This piece carries the right-hand wheels of a small solar toy rover. Datum: floor under the middle axle, x to the tail, y to the right, z up, in mm.

Three 4 mm pins hold it against hull bosses at y 25.6, at x,z = -7.2,39.8; 11.3,34; 39,34. Their 7.6 heads bear at y 32.5. The rear wheel's pin, 3.83 tapering to 3.74, presses 4.5 deep at 46,15 from a face at y 33.35. The middle wheel's 4 mm drive pin, at 0,15, swings with the gearbox about -23,26.5; stop it 0.6 up and 1.0 down. The front knuckle turns on a vertical sprung pin, 4.94 across, at x -46, y 41: shoulder at z 34.1, barbs from z 38.9.

Wheels are 30 across and 13 wide, centred at y 41 in front and 40 elsewhere. Front and rear wheels each push up with 7.5 N. Dry indoor and outdoor play; 50,000 a year.

One ABS moulding does all of this, with no joints to work loose. The bars are round outside and flat toward the hull, so they draw sideways; the parting follows the front arm outward, and two slides form the upright bore of the eye.

The front arm sets the strength. It is 6.2 mm deep from the elbow to x -30, then thins evenly to 4.1 mm at x -35.4. There 7.5 N × 11.4 mm, measured along the arm as it leans out, gives 86 N·mm on 6.2 mm³ square to the arm, or 14 MPa, against about 40 for ABS. The fluted root by the elbow bears the same: 225 N·mm on 16 mm³. A square step at x -30 would put 129 N·mm on the thin section, or 21 MPa, and its inner corner can double that locally and leave no margin. A 1 mm radius doesn't fit in that corner: the step is only 1.05 mm high, and the arm's lean makes the corner acute below and outside. The taper turns the surface by only about 11°, and even a doubled 14 MPa would be 28. The thick bars are fluted on the flat side to even out the walls.

The eye is 9 mm across with a 5 mm bore, and a shallow recess on top takes the barbs. The middle leg ends in a short straight slot, 4.6 mm wide, laid along the pin's path: its flanks stay 0.3 mm clear and its ends are the stops. Pin sockets are octagons with crush ribs, which grip despite moulding scatter. Each hull boss carries eight studs for looks.

CAD program (CadQuery, mm):

```python
"""Right side link."""

import math
import cadquery as cq

WALL = 1.4
DRAFT = 1
LEAD_IN = 0.3
SLIP, PLAY = 0.06, 0.2  # on diameter: sockets between their ribs, running bores
BITE, RIB_D = 0.1, 0.6  # on each side, crush ribs and springs stand so far into their mates
SNAP_D = 5
SNAP_PLAY = 0.2
WHEEL_R = 15
WHEEL_W = 13
WHEELBASE, FRONT_TRACK, TRACK = 46, 82, 80
CAP_D = 7.6
SHANK_D = 4
SHANK = 8.9
END_PLAY = 0.15
PIN_SEAT = 4.5
SEAT_D = 3.8
LEG_FACE = TRACK / 2 - WHEEL_W / 2 - END_PLAY
SKIN = 25
SKIN_INSIDE = SKIN - WALL
LINK_BOSSES = [(-7.2, 39.8), (11.3, 34), (39, 34)]
BOSS_D, BOSS_IN, BOSS_OUT, LINK_Y, BAR_FLAT = 12.4, 25.6, 33.3, 29.2, 1.2
STUDS, STUD_R = 8, 5.1
LEG_BOSS_D, LEG_INSIDE, AXLE_SLOT = 7.2, 26.5, 4.6
ELBOW, WRIST = (-17, -LINK_Y, 39.9), (-41.5, -39.3, 36.7)
EYE_D, EYE_Z, EYE_H = 9, 34.15, 4.6
HINGE = (-23, 26.5)
SWING = (-1.5, 2.5)
CASE_HINGE = (HINGE[0], HINGE[1] - WHEEL_R)


def level(z):
    return cq.Workplane("XY", origin=(0, 0, z))


def side(out):
    """So far out on the left, facing outward: x to the right, z up."""
    return cq.Workplane("XZ", origin=(0, -out, 0))


def polar(r, angle, at=(0, 0)):
    return at[0] + r * math.cos(math.radians(angle)), at[1] + r * math.sin(math.radians(angle))


def outline(corners):
    """A polygon; a corner's third number is its own radius."""
    points = [cq.Vector(c[0], c[1], 0) for c in corners]
    face = cq.Face.makeFromWires(cq.Wire.makePolygon(points, close=True))
    for c in corners:
        if len(c) > 2:
            corner = min(face.Vertices(), key=lambda v: math.dist(c[:2], (v.X, v.Y)))
            face = face.fillet2D(c[2], [corner])
    return face


def polygon(af, sides, height, taper=0):
    """Sized across flats, with a flat on top."""
    r = af / 2 / math.cos(math.pi / sides)
    corners = [polar(r, 90 + 180 / sides * (2 * k + 1)) for k in range(sides)]
    return cq.Workplane().polyline(corners).close().extrude(height, taper=taper)


def revolved(profile):
    """A profile of (radius, height) revolved about the z axis."""
    solid = cq.Solid.revolve(outline(profile), 360.0, cq.Vector(0, 0, 0), cq.Vector(0, 1, 0))
    return solid.rotate(cq.Vector(0, 0, 0), cq.Vector(1, 0, 0), 90)


def turned(plane, profile, places):
    return plane.pushPoints(places).eachpoint(revolved(profile), True)


def sockets(plane, places, depth, d):
    """An octagon whose flats guide a peg of that size, with a crush rib on every other flat. The lead-in ramps the ribs."""
    way = math.copysign(1, depth)
    # Their square edges stand into a peg of that diameter, and yield before the boss does.
    crush_ribs = (
        cq.Workplane()
        .polarArray((d + RIB_D) / 2 - BITE, 90, 360, 4)
        .polygon(4, RIB_D)
        .extrude(depth)
    )
    ramp = way * (LEAD_IN + 2 * BITE)
    core_pin = (
        polygon(d + SLIP, 8, depth)
        .cut(crush_ribs)
        .union(revolved([(0, 0), (d / 2 + LEAD_IN, 0), (d / 2 - 2 * BITE, ramp), (0, ramp)]))
    )
    return plane.pushPoints(places).eachpoint(core_pin.val(), True)


def bar_section(d):
    """Round outside, flat toward the hull."""
    wire = (
        cq.Workplane()
        .moveTo(0, d / 2)
        .threePointArc((-d / 2, 0), (0, -d / 2))
        .lineTo(BAR_FLAT, -d / 2)
        .lineTo(BAR_FLAT, d / 2)
        .close()
        .val()
    )
    return cq.Face.makeFromWires(wire)


def bar(a, b, section):
    """A bar of the link between two (x, z) places."""
    way = cq.Vector(b[0] - a[0], 0, b[1] - a[1])
    plane = cq.Plane(origin=(a[0], -LINK_Y, a[1]), xDir=(0, 1, 0), normal=way)
    return cq.Solid.extrudeLinear(section.moved(cq.Location(plane)), way)


ARM_WAY = cq.Vector(*WRIST) - cq.Vector(*ELBOW)


def arm_place(share):
    """A share of the way from elbow to wrist."""
    return cq.Location(cq.Plane(origin=cq.Vector(*ELBOW) + ARM_WAY * share, xDir=(0, 1, 0), normal=(1, 0, 0)))


def front_arm(start, end, section):
    """A stretch of the arm that leans out to the eye, as shares of the way from elbow to wrist."""
    return cq.Solid.extrudeLinear(section.moved(arm_place(start)), ARM_WAY * (end - start))


def front_taper(start, end, d_start, d_end):
    """A stretch of the same arm that thins evenly, since a step would notch it."""
    return cq.Solid.makeLoft(
        [bar_section(d).outerWire().moved(arm_place(at)) for at, d in ((start, d_start), (end, d_end))]
    )


def axle_place(swing):
    """The middle axle's x and z when the gearbox has swung down by that angle."""
    x, z = -HINGE[0], WHEEL_R - HINGE[1]
    return polar(math.hypot(x, z), math.degrees(math.atan2(z, x)) - swing, HINGE)


def axle_slot(plane, width):
    """Its ends stop the gearbox; its flanks stand clear of the drive pin."""
    spare = math.degrees((AXLE_SLOT - SHANK_D) / 2 / math.hypot(*CASE_HINGE))
    a, b = axle_place(SWING[0] + spare), axle_place(SWING[1] - spare)
    angle = math.degrees(math.atan2(b[1] - a[1], b[0] - a[0]))
    return plane.pushPoints([((a[0] + b[0]) / 2, (a[1] + b[1]) / 2)]).slot2D(math.dist(a, b) + width, width, angle)


first, second, third = LINK_BOSSES
middle, rear, eye = (0, WHEEL_R), (WHEELBASE, WHEEL_R), (-WHEELBASE, -FRONT_TRACK / 2)
flute = outline([(BAR_FLAT, -1.6), (BAR_FLAT, 1.6), (-1.5, 1.5, 1.2), (-1.5, -1.5, 1.2)])  # cores the thick bars

left = (
    cq.Workplane(obj=bar(first, second, bar_section(6.2)))
    .union(bar(second, (28, third[1]), bar_section(6)))
    .union(bar(second, third, bar_section(4.4)))
    .union(bar((7.2, second[1]), middle, bar_section(5)))
    .union(bar(third, rear, bar_section(5)))
    .union(bar((ELBOW[0], ELBOW[2]), (first[0], ELBOW[2]), bar_section(6.2)))
    .union(front_arm(0, 0.53, bar_section(6.2)))
    .union(front_taper(0.53, 0.75, 6.2, 4.1))
    .union(front_arm(0.75, 1.04, bar_section(4.1)))
    .cut(front_arm(0.05, 0.45, flute))
    .cut(bar((18.5, third[1]), (26.5, third[1]), flute))
    .cut(bar((-0.6, 37.7), (4.7, 36.1), flute))
)

for d, places, inner, outer in (
    (BOSS_D, LINK_BOSSES, BOSS_IN, BOSS_OUT),
    (LEG_BOSS_D, [rear], LEG_INSIDE, LEG_FACE),
):
    boss = [(0, inner), (d / 2 - 0.07, inner), (d / 2, LINK_Y), (d / 2 - 0.07, outer, 0.4), (0, outer)]
    left = left.union(turned(side(0), boss, places))

studs = [polar(STUD_R, 360 / STUDS * k, at) for at in LINK_BOSSES for k in range(STUDS)]
rivet = [(0, -0.2), (0.6, -0.2), (0.6, 0.5, 0.5), (0, 0.5)]
groove = [(3.2, 0), (BOSS_D / 2 - 1.3, 0), (BOSS_D / 2 - 1.4, 5.6), (3.3, 5.6)]
left = (
    left.union(turned(side(BOSS_OUT), rivet, studs))
    .cut(turned(side(BOSS_IN), groove, LINK_BOSSES))
    .cut(
        side(BOSS_OUT)
        .pushPoints(LINK_BOSSES)
        .circle((CAP_D + 0.7) / 2)
        .extrude(SKIN_INSIDE + SHANK - BOSS_OUT, taper=12)
    )
    .cut(sockets(side(SKIN_INSIDE + SHANK), LINK_BOSSES, -SHANK, SHANK_D))
    .cut(
        side(BOSS_IN)
        .pushPoints(LINK_BOSSES)
        .eachpoint(polygon(SHANK_D + PLAY + SLIP, 8, LINK_Y - BOSS_IN, DRAFT).val(), True)
    )
)

for face, end in ((LEG_INSIDE, ">Y"), (LEG_FACE, "<Y")):
    left = left.union(
        axle_slot(side(LINK_Y), LEG_BOSS_D)
        .extrude(face - LINK_Y, taper=DRAFT)
        .faces(end)
        .edges()
        .fillet(0.4)
    )
for face in (LEG_INSIDE, LEG_FACE):
    width = AXLE_SLOT + 2 * abs(face - LINK_Y) * math.tan(math.radians(DRAFT))
    left = left.cut(axle_slot(side(face), width).extrude(LINK_Y - face, taper=DRAFT))

bore = [(0, 0), (SNAP_D / 2 + LEAD_IN, 0), (SNAP_D / 2, LEAD_IN), (SNAP_D / 2, EYE_H + 1), (0, EYE_H + 1)]
left = (
    left.cut(axle_slot(side(LEG_FACE), AXLE_SLOT + 2 * LEAD_IN + 0.1).extrude(-LEAD_IN - 0.1, taper=45))
    .cut(sockets(side(LEG_FACE), [rear], -PIN_SEAT, SEAT_D))  # the pin stops on its floor
    .union(turned(level(EYE_Z), [(0, 0), (EYE_D / 2, 0), (EYE_D / 2, EYE_H, 0.3), (0, EYE_H)], [eye]))
    .cut(turned(level(EYE_Z), bore, [eye]))
    .cut(level(EYE_Z + EYE_H - SNAP_PLAY).pushPoints([eye]).circle(6.6 / 2).extrude(1))
)

result = left.mirror("XZ")
```
